- Back half of a toy's egg-shaped body; it holds cells and electrics, and a crank rocks it.
- Datum: the egg's axis at the floor; x sideways, y rearward, mm.
- Egg: 100 across, crown 167 high. Front half meets at y = 0; a bottom pan meets at height 45.
- Three AA cells (14.5 x 50.5) with 0.3 thick contacts; springs take 5 at each minus end. A reversed cell must not connect; pips are at most 5.5 across.
- Gearbox ends at y = 7. Its crank pin, 5 across, reaches y = 14.5 and circles at 3 radius round height 93; up to 14 N in mid-sway and, if the body is held, 27 N at 30 degrees of crank from either end. Leg screws behind the gearbox reach y = 16.7.
- Arm sleeves: 11 across, height 92, in the seam.
- Front posts, 4.8 across, end at y = -9.2 at (±38.5, 105), (±41, 69); 0.8 at (-10, 159). At (10, 159) the front half ends at 0.
- Speaker 27 across; slide switch, ears 15 apart; circuit board with holes 34 apart.
- Battery door: 52 x 69.5, 1.5 thick, from height 54.5 to 124; a tongue 12 wide hooks in below, and a captive 2.3 screw holds it at height 119.3.
- Ornamental key: its tang, 8 x 4, is caught in the seam at (-31, 156), leaning 41 degrees. The bottom pan has a notch 5.6 wide at the back for a key on this shell.
- 100,000 a year.

The shell is a housing, a battery box and a link of the drive at once. One ABS moulding does all three, with a 1.8 mm skin and 1.5 mm inner walls, and nearly everything is drawn front to back.

The battery well is 45 x 57 mm with its floor at y = 21. Hooks at its ends hold the contacts. At each plus end their lips stand 6.4 mm apart where the pip enters: a 5.5 mm pip passes, while a cell's flat end stops short of the contact. Sunk outlines show which way each cell goes. Shape and signs alone would lack the cell's size and voltage, which toy safety rules ask for too, so "AA 1.5 V" stands between the signs of each outline, 2.5 mm high and running along the cell.

In front of the floor stands a boss with an upright slot for the crank pin. It is 5.25 mm wide, so the pin pushes the body sideways, and 12.2 mm high, which covers the pin's 5 mm and its 6 mm of travel.

Screws enter from the back through deep tubes. On the flanks the tubes run past the seam and take each post's tip by 0.8 mm, which aligns the halves. Half-round seats of 11.25 mm close round the arm sleeves. The speaker sits in a ring behind nineteen 2 mm holes.

CAD program (CadQuery, mm):

```python
"""Rear shell."""

import cadquery as cq
from math import cos, radians, sin, sqrt, tan

WALL, THIN = 1.8, 1.5  # shells; inner walls and small pieces
DRAFT, PIN_DRAFT, LEAD_IN = 1, 0.6, 0.3
PLAY, GAP = 0.25, 0.1  # running fits; seams
PILOT_D = 1.8
CLEAR_D = 2.6
BOSS_D = 4.8
WELL_D = 4.9
SCREW_L = 8
SWITCH_SCREW = (2, 6)
GRIP = SCREW_L - THIN
EGG_R, EGG_BOTTOM, EGG_WAIST, EGG_TOP = 50, 32, 92, 167  # round in plan
EGG_LOW = [(0, EGG_BOTTOM), (32, EGG_BOTTOM), (EGG_R, 51), (EGG_R, 70), (EGG_R, EGG_WAIST)]
EGG_HIGH = [(EGG_R, EGG_WAIST), (EGG_R, 130), (47, 149), (26, EGG_TOP), (0, EGG_TOP)]
POLE_FLAT, PAN_KEY = 3, 5.6
SEAM_Z = 45
CROWN_SCREW, CHEST_SCREW, HIP_SCREW = (10, 159), (38.5, 105), (41, 69)  # x and z of the pairs that close the shells
BOSS_MEET, SPIGOT = -10, 0.8  # y where the flank bosses meet, and how deep each enters its tube
CLOSING_SCREWS = [(side * x, z, y) for (x, z), y in ((CROWN_SCREW, 0), (CHEST_SCREW, BOSS_MEET), (HIP_SCREW, BOSS_MEET)) for side in (-1, 1)]
BOARD_T = 1.2
KEY_Z = 156.2
KEY_LEAN = 41
KEY_T = 4
KEY_TANG = 8
SHOULDER_Z = 92
PAD_X = 46.2
SLEEVE_D = 11
BOX_BACK = 7
CRANK_Z = 93
THROW = 3
CRANK_PIN_D = 5
LEG_BACK = 14.2
PIN_END = LEG_BACK + 0.3
CELL_L = 50.3
CELL_PITCH = 15.2
WELL_Z, WELL_FLOOR, WELL_HALF_W = 85.6, 21, 22.7
CONTACT_T = 0.3
CONTACT_W = 11
BUTTON_H = 0.8
TAG_W = 3
CELL_SPRING = dict(wire=0.5, outer=4.8, active_coils=4, free_length=8.2, fitted_length=5)  # 4.2 N on the shortest cell; it goes solid unharmed
GUIDE_H, GUIDE_SLOT, GUIDE_FACE, MINUS_GAP, PLUS_GAP = 11, 0.45, 1.7, 8.8, 6.2  # a plus button lies 0.5 behind lips that pass only the 5.5 mm pip of IEC LR6
CELL_MARK, SIGN, MARK_DEPTH = (9, 32), (5, 1.2), 0.3  # the polarity marks of IEC 62115
DOOR_HALF_W, DOOR_BOTTOM, DOOR_TOP, DOOR_T, DOOR_SCREW_Z, DOOR_SEAT, DOOR_TONGUE = 26, 54.5, 124, 1.5, 119.3, 43.5, 12
DOOR_SCREW_L = 12
WAIST_L = 7.2
CLIP_ROOM_D = 4.8
SPEAKER_Z = 140
SPEAKER_D = 27
SPEAKER_Y = 29.5
SWITCH_AT = (-34.5, 87)
SWITCH_Y = 27
SWITCH_EARS = 15
SOUND_BOARD_Y = 21.5
SOUND_BOARD_SCREWS = [(-17, 130), (17, 130)]
WIRE_D = 1
MINUS_CLIPS = (-8, (82, 104))

ORIGIN, X_AXIS, Y_AXIS, Z_AXIS = cq.Vector(0, 0, 0), cq.Vector(1, 0, 0), cq.Vector(0, 1, 0), cq.Vector(0, 0, 1)


def toward(start, distance, angle):
    return start[0] + distance * cos(radians(angle)), start[1] + distance * sin(radians(angle))


PLUS_SEAT, MINUS_SEAT = CONTACT_T + BUTTON_H, CONTACT_T + CELL_SPRING["fitted_length"]
WELL_HALF_H = (PLUS_SEAT + CELL_L + MINUS_SEAT) / 2
CELLS = [(-CELL_PITCH, 1), (0, -1), (CELL_PITCH, 1)]  # x, and the end of the well (1 at the top) that has the plus


def slope(angle):
    return tan(radians(angle))


def bore(x, z, y0, y1, d):
    """A plain cylinder along y."""
    return cq.Solid.makeCylinder(d / 2, abs(y1 - y0), cq.Vector(x, y0, z), cq.Vector(0, y1 - y0, 0))


def cone(x, z, y0, y1, d0, d1):
    return cq.Solid.makeCone(d0 / 2, d1 / 2, abs(y1 - y0), cq.Vector(x, y0, z), cq.Vector(0, y1 - y0, 0))


def post(x, z, root, tip, d):
    """A drafted post along y, d across at its tip."""
    return cone(x, z, tip, root, d, d + 2 * abs(root - tip) * slope(PIN_DRAFT))


def lead_in(x, z, mouth, floor, d):
    return cone(x, z, mouth, mouth + (LEAD_IN if floor > mouth else -LEAD_IN), d + 2 * LEAD_IN + 0.1, d - 0.1)


def cored_hole(x, z, mouth, floor, d):
    """A drafted hole along y with a lead-in, d across at its floor."""
    return post(x, z, mouth, floor, d).fuse(lead_in(x, z, mouth, floor, d + 2 * abs(floor - mouth) * slope(PIN_DRAFT)))


def pilot_hole(x, z, mouth, floor, d=PILOT_D):
    """A cored hole for a tapping screw, d across in the middle of the screw's grip."""
    return cored_hole(x, z, mouth, floor, d - (2 * abs(floor - mouth) - GRIP) * slope(PIN_DRAFT))


def wire_clip(x, z, wall, way, leads=2):
    """Two ribs on a wall that pinch the leads running up between them."""
    half = leads * WIRE_D / 2 - 0.06
    return [prism(rectangle(*sorted((x + side * half, x + side * (half + 1.2))), z - 2, z + 2), wall - way * 0.2, wall + way * 2.5, PIN_DRAFT) for side in (-1, 1)]


def rectangle(x0, x1, z0, z1, r=0):
    return polygon([(x0, z0), (x1, z0), (x1, z1), (x0, z1)], r)


def outlined(points):
    return cq.Face.makeFromWires(cq.Wire.makePolygon([cq.Vector(*point) for point in points], close=True))


def polygon(points, r=0):
    face = outlined(points)
    face = face if face.normalAt().z > 0 else outlined(points[::-1])
    return face.fillet2D(r, face.Vertices()) if r else face


def prism(face, root, tip, draft=DRAFT):
    """A sketch in x and z, drawn out along y from root to tip and narrowing by the draft."""
    if draft < 0:  # widens with sharp corners, so it is drawn from its wide end
        wide = face.outerWire().offset2D(abs(tip - root) * slope(-draft), "intersection")[0]
        return prism(cq.Face.makeFromWires(wide), tip, root, -draft)
    solid = cq.Solid.extrudeLinear(face, cq.Vector(0, 0, abs(tip - root)), draft)
    solid = solid if tip < root else solid.mirror("XY")
    return solid.rotate(ORIGIN, X_AXIS, 90).translate(cq.Vector(0, root, 0))


def box(x0, x1, y0, y1, z0, z1):
    return cq.Solid.makeBox(x1 - x0, y1 - y0, z1 - z0, cq.Vector(x0, y0, z0))


meridian = cq.Wire.assembleEdges([cq.Edge.makeBezier([cq.Vector(r, 0, z) for r, z in poles]) for poles in (EGG_LOW, EGG_HIGH)])
meridian_length = meridian.Length()


def egg_point(run, depth=0):
    """The point at a depth under the skin, a run from the bottom of the egg, in the plane y = 0."""
    share = min(run / meridian_length, 1)
    at, along = meridian.positionAt(share), meridian.tangentAt(share)
    return cq.Vector(at.x - depth * along.z, 0, at.z + depth * along.x)


def run_at(z, depth=0):
    low, high = 0, meridian_length
    while high - low > 0.001:
        middle = (low + high) / 2
        low, high = (middle, high) if egg_point(middle, depth).z < z else (low, middle)
    return low


def skin_y(x, z, depth=0):
    """How far before and behind the middle the skin lies."""
    return sqrt(egg_point(run_at(z, depth), depth).x ** 2 - x * x)


def egg_line(depth, start, end):
    steps = max(round((end - start) / 7), 4)
    ways = [meridian.tangentAt(min(run / meridian_length, 1)) for run in (start, end)]
    return cq.Edge.makeSpline([egg_point(start + (end - start) * k / steps, depth) for k in range(steps + 1)], tangents=ways, scale=False)


def turned(section, angle=-180):
    """A section swept about the egg's axis; half a turn gives the front half."""
    return cq.Solid.revolve(section, abs(angle), ORIGIN, cq.Vector(0, 0, 1 if angle > 0 else -1))


def egg(depth=0):
    """The front half of the egg, a depth under the skin."""
    line = egg_line(depth, run_at(SEAM_Z) - 12 - depth, meridian_length - POLE_FLAT)
    low, high = line.startPoint(), line.endPoint()
    rest = cq.Wire.makePolygon([high, cq.Vector(0, 0, high.z), cq.Vector(0, 0, low.z), low])
    return turned(cq.Face.makeFromWires(cq.Wire.assembleEdges([line, *rest.Edges()])))


def back(depth=0):
    return egg(depth).rotate(ORIGIN, Z_AXIS, 180)


def below_seam():
    """What the shells leave to the hip pan."""
    outer, inner = (egg_point(run_at(SEAM_Z) + GAP / 2, depth) for depth in (-6, WALL + 0.3))
    section = outlined([(0, 0, 20), (outer.x, 0, 20), outer.toTuple(), inner.toTuple(), (0, 0, inner.z + 3)])
    return turned(section, 360).rotate(ORIGIN, Z_AXIS, 90)


def key_notch():
    at = egg_point(run_at(KEY_Z))
    notch = box(-KEY_TANG / 2 - GAP, KEY_TANG / 2 + GAP, -KEY_T / 2 - GAP, KEY_T / 2 + GAP, -3, 2)
    return notch.rotate(ORIGIN, Y_AXIS, -KEY_LEAN).translate(cq.Vector(-at.x, 0, at.z))


def shoulder_pad():
    """The flat that a left arm lever bears on, inside the front half."""
    pad = prism(rectangle(PAD_X, 56, SHOULDER_Z - 8.5, SHOULDER_Z + 8.5), 0, -25, -PIN_DRAFT)
    return pad.intersect(egg(WALL / 2)).clean()


def shoulder_bore():
    return cq.Solid.makeCylinder((SLEEVE_D + PLAY) / 2, 7, cq.Vector(PAD_X - 1, 0, SHOULDER_Z), X_AXIS)


def door_outline(grow=0):
    return rectangle(-DOOR_HALF_W - grow, DOOR_HALF_W + grow, DOOR_BOTTOM - grow, DOOR_TOP + grow, 6 + grow)


def battery_well(wall=0):
    face = rectangle(-WELL_HALF_W - wall, WELL_HALF_W + wall, WELL_Z - WELL_HALF_H - wall, WELL_Z + WELL_HALF_H + wall)
    return prism(face, WELL_FLOOR - wall, 55, -PIN_DRAFT)


def switch_pocket(wall=0):
    x, z = SWITCH_AT
    return prism(rectangle(x - 4 - wall, x + 4 + wall, z - 4.6 - wall, z + 4.6 + wall, 1.5 + wall), SWITCH_Y + THIN - wall, 45, -DRAFT)


def tongue_way(bottom):
    return box(-DOOR_TONGUE / 2 - 0.2, DOOR_TONGUE / 2 + 0.2, 36, 56, bottom, DOOR_BOTTOM + 6)


def screw_well(x, z, y, wall=0):
    """The tube of a closing screw, which meets its boss at y."""
    return post(x, z, 45, y + (SPIGOT + THIN) * (1 - wall / 1.3), WELL_D + 2 * wall)


def rear_form(level):
    """The rear shell's outside (level 0), its room (1), or a surface within its walls."""
    door = prism(door_outline(0.15 + THIN * level), 30, 55, -DRAFT).cut(back(DOOR_T + PLAY + THIN * level)).clean()
    if level:
        door = door.cut(tongue_way(45)).clean()
    form = back(WALL * level).cut(door).clean()
    form = form.cut(battery_well(THIN * level), switch_pocket(THIN * level)).clean()
    return form.cut(post(0, DOOR_SCREW_Z, 55, DOOR_SEAT - THIN * level, 7.6 + 2.4 * level)).clean()


def contact_seats():
    """x of the middle, width and end (1 at the top) of the four contacts."""
    return [(-CELL_PITCH, CONTACT_W, 1), (CELL_PITCH / 2, CONTACT_W + CELL_PITCH, 1), (-CELL_PITCH / 2, CONTACT_W + CELL_PITCH, -1), (CELL_PITCH, CONTACT_W, -1)]


def contact_guides(x, end, gap):
    """Two hooks at one end of a cell. The contact slides in behind their lips, which stand a gap apart."""
    wall, lip = WELL_Z + end * WELL_HALF_H, (gap - CONTACT_W) / 2
    hook = [(0, 0.6), (2.6, 0.6), (2.6, -GUIDE_FACE), (lip, -GUIDE_FACE), (lip, -GUIDE_SLOT), (0, -GUIDE_SLOT)]
    return [prism(polygon([(x + side * (CONTACT_W / 2 + 0.04 + u), wall + end * v) for u, v in hook]), WELL_FLOOR - 0.2, WELL_FLOOR + GUIDE_H, PIN_DRAFT) for side in (-1, 1)]


def cell_text():
    """AA 1.5 V in letters 2.5 high that run up the cell. Each outline has its run and height; the height goes along x, so that the line reads from the back."""
    a = [(0, 0), (0.85, 2.5), (1.25, 2.5), (2.1, 0), (1.65, 0), (1.05, 1.75), (0.45, 0)]
    bar = [(0.4, 0.55), (1.7, 0.55), (1.7, 0.95), (0.4, 0.95)]
    one = [(0.5, 0), (0.95, 0), (0.95, 2.5), (0.6, 2.5), (0, 2.05), (0, 1.55), (0.5, 1.9)]
    dot = [(0, 0), (0.45, 0), (0.45, 0.45), (0, 0.45)]
    five = [(0, 0), (1.2, 0), (1.5, 0.3), (1.5, 1.25), (1.2, 1.55), (0.4, 1.55), (0.4, 2.1), (1.4, 2.1), (1.4, 2.5), (0, 2.5), (0, 1.15), (1.1, 1.15), (1.1, 0.4), (0, 0.4)]
    v = [(run, 2.5 - height) for run, height in a]
    line = [(0, a), (0, bar), (2.6, a), (2.6, bar), (6, one), (7.4, dot), (8.3, five), (11.1, v)]  # 13.2 long
    return [[(height - 1.25, start + run - 6.6) for run, height in outline] for start, outline in line]


def cell_mark(x, plus):
    """The outline of a cell with its pip, a sign at each end, and its size and voltage between them."""
    width, length = CELL_MARK
    end = (length - width) / 2
    mark = (
        cq.Workplane("XZ", origin=(x, WELL_FLOOR, WELL_Z))
        .rect(width, length)
        .extrude(MARK_DEPTH)
        .moveTo(0, plus * length / 2)
        .rect(width / 2, 4)
        .extrude(MARK_DEPTH)
        .pushPoints([(0, -end), (0, end)])
        .rect(*SIGN)
        .cutBlind(MARK_DEPTH)
        .moveTo(0, plus * end)
        .rect(SIGN[1], SIGN[0])
        .cutBlind(MARK_DEPTH)
    )
    for outline in cell_text():
        mark = mark.polyline(outline).close().cutBlind(MARK_DEPTH)
    return mark.val()


def switch_screws():
    return [(SWITCH_AT[0], SWITCH_AT[1] + way * SWITCH_EARS / 2) for way in (-1, 1)]


def sound_holes():
    return [(0, SPEAKER_Z)] + [toward((0, SPEAKER_Z), r, 360 * k / count) for r, count in ((4.6, 6), (9.2, 12)) for k in range(count)]


floor = WELL_FLOOR - THIN
bosses = [(*at, SOUND_BOARD_Y + BOARD_T, PILOT_D) for at in SOUND_BOARD_SCREWS] + [(*at, SWITCH_Y, 0.8 * SWITCH_SCREW[0]) for at in switch_screws()]
shell = rear_form(0).cut(rear_form(1)).clean()
shell = shell.cut(below_seam(), tongue_way(DOOR_BOTTOM - 0.45)).clean()

# Tubes, bosses, the speaker's ring and the hip pan's key, cut back to the wall
fittings = post(0, SPEAKER_Z, 50, SPEAKER_Y - 3, SPEAKER_D + 3).cut(post(0, SPEAKER_Z, SPEAKER_Y - 3, 50, SPEAKER_D - 0.1))
speaker_rib = prism(rectangle(11.8, 14.3, -0.5, 0.5), SPEAKER_Y, 50, -PIN_DRAFT)
fittings = fittings.fuse(
    *[speaker_rib.rotate(ORIGIN, Y_AXIS, angle).translate(cq.Vector(0, 0, SPEAKER_Z)) for angle in range(45, 360, 90)],
    *[post(x, z, 50, y, BOSS_D) for x, z, y, _ in bosses],
    *[screw_well(*at, 1.3) for at in CLOSING_SCREWS],
    prism(rectangle(-PAN_KEY / 2 + 0.2, PAN_KEY / 2 - 0.2, SEAM_Z + 2.5, SEAM_Z + 4.2), 34, 45, -PIN_DRAFT),
).clean()
shell = shell.fuse(fittings.intersect(rear_form(0.5)).clean()).clean()
shell = shell.fuse(*[screw_well(*at, 1.3).intersect(box(-60, 60, -20, 1, 0, 190)) for at in CLOSING_SCREWS if at[2] < 0]).clean()
shell = shell.fuse(post(*CROWN_SCREW, 2, 0, BOSS_D)).clean()
for x, z, y in CLOSING_SCREWS:
    shell = shell.cut(screw_well(x, z, y), bore(x, z, y - 1, y + 4, CLEAR_D)).clean()
    if (x, z) != CROWN_SCREW:
        shell = shell.cut(bore(x, z, y - 1, y + SPIGOT, BOSS_D + PLAY), lead_in(x, z, y, y + SPIGOT, BOSS_D + PLAY)).clean()
shell = shell.cut(*[pilot_hole(x, z, y, max(min(skin_y(abs(x) + 1, z + 1, WALL), y + 16), y + 6.1), d) for x, z, y, d in bosses]).clean()
shell = shell.cut(*[bore(x, z, SPEAKER_Y + 1, 50, 2) for x, z in sound_holes()]).clean()

# The slot that the sway crank's pin runs in
half = (CRANK_PIN_D + PLAY) / 2
slot = rectangle(-half, half, CRANK_Z - THROW - half - 0.5, CRANK_Z + THROW + half + 0.5, half - 0.2)
shell = shell.fuse(prism(rectangle(-half - 1.5, half + 1.5, CRANK_Z - THROW - half - 2, CRANK_Z + THROW + half + 2, half + 1.4), floor + 0.2, BOX_BACK + 1.6, PIN_DRAFT)).clean()
shell = shell.cut(prism(slot, PIN_END, floor, PIN_DRAFT)).clean()
shell = shell.cut(prism(slot, PIN_END, BOX_BACK, -PIN_DRAFT)).clean()
shell = shell.fuse(*[rib for z in MINUS_CLIPS[1] for rib in wire_clip(MINUS_CLIPS[0], z, floor, -1, leads=1)]).clean()

# Ribs between the cells, their polarity marks, the guides of the contacts and the slots for their tags
shell = shell.fuse(*[prism(rectangle(side * CELL_PITCH / 2 - 0.7, side * CELL_PITCH / 2 + 0.7, WELL_Z - 20, WELL_Z + 20), WELL_FLOOR - 0.2, WELL_FLOOR + 3.8) for side in (-1, 1)]).clean()
for x, plus in CELLS:
    shell = shell.cut(cell_mark(x, plus)).clean()
    shell = shell.fuse(*contact_guides(x, plus, PLUS_GAP), *contact_guides(x, -plus, MINUS_GAP)).clean()
for x, width, end in contact_seats():
    wall = WELL_Z + end * WELL_HALF_H
    if width == CONTACT_W:
        shell = shell.cut(prism(rectangle(x - TAG_W / 2 - 0.3, x + TAG_W / 2 + 0.3, *sorted((wall, wall - end * 1.1))), WELL_FLOOR, floor - 1, 0)).clean()

# The door's boss with room for the clip and the loosened thread, the switch's slot and the seats of arms and key
thread, tip, half = DOOR_SEAT + DOOR_T - WAIST_L, DOOR_SEAT + DOOR_T - DOOR_SCREW_L, CLIP_ROOM_D / 2 + 1.4
shell = shell.fuse(prism(rectangle(-half, half, WELL_Z + WELL_HALF_H + 0.6, DOOR_SCREW_Z + half, 1), DOOR_SEAT - 1, thread - THIN, PIN_DRAFT)).clean()
shell = shell.fuse(post(0, DOOR_SCREW_Z, thread - 1, tip - 2.2, BOSS_D)).clean()
shell = shell.cut(post(0, DOOR_SCREW_Z, DOOR_SEAT, thread, CLIP_ROOM_D), pilot_hole(0, DOOR_SCREW_Z, thread, tip - 0.8)).clean()
x, z = SWITCH_AT
shell = shell.cut(box(x - 1.9, x + 1.9, SWITCH_Y - 1, SWITCH_Y + 2, z - 3.5, z + 3.5)).clean()
pad = shoulder_pad()
shell = shell.fuse(pad.mirror("XZ"), pad.rotate(ORIGIN, Z_AXIS, 180)).clean()
shell = shell.cut(shoulder_bore(), shoulder_bore().mirror("YZ"), key_notch()).clean()

result = cq.Workplane(obj=shell)
```
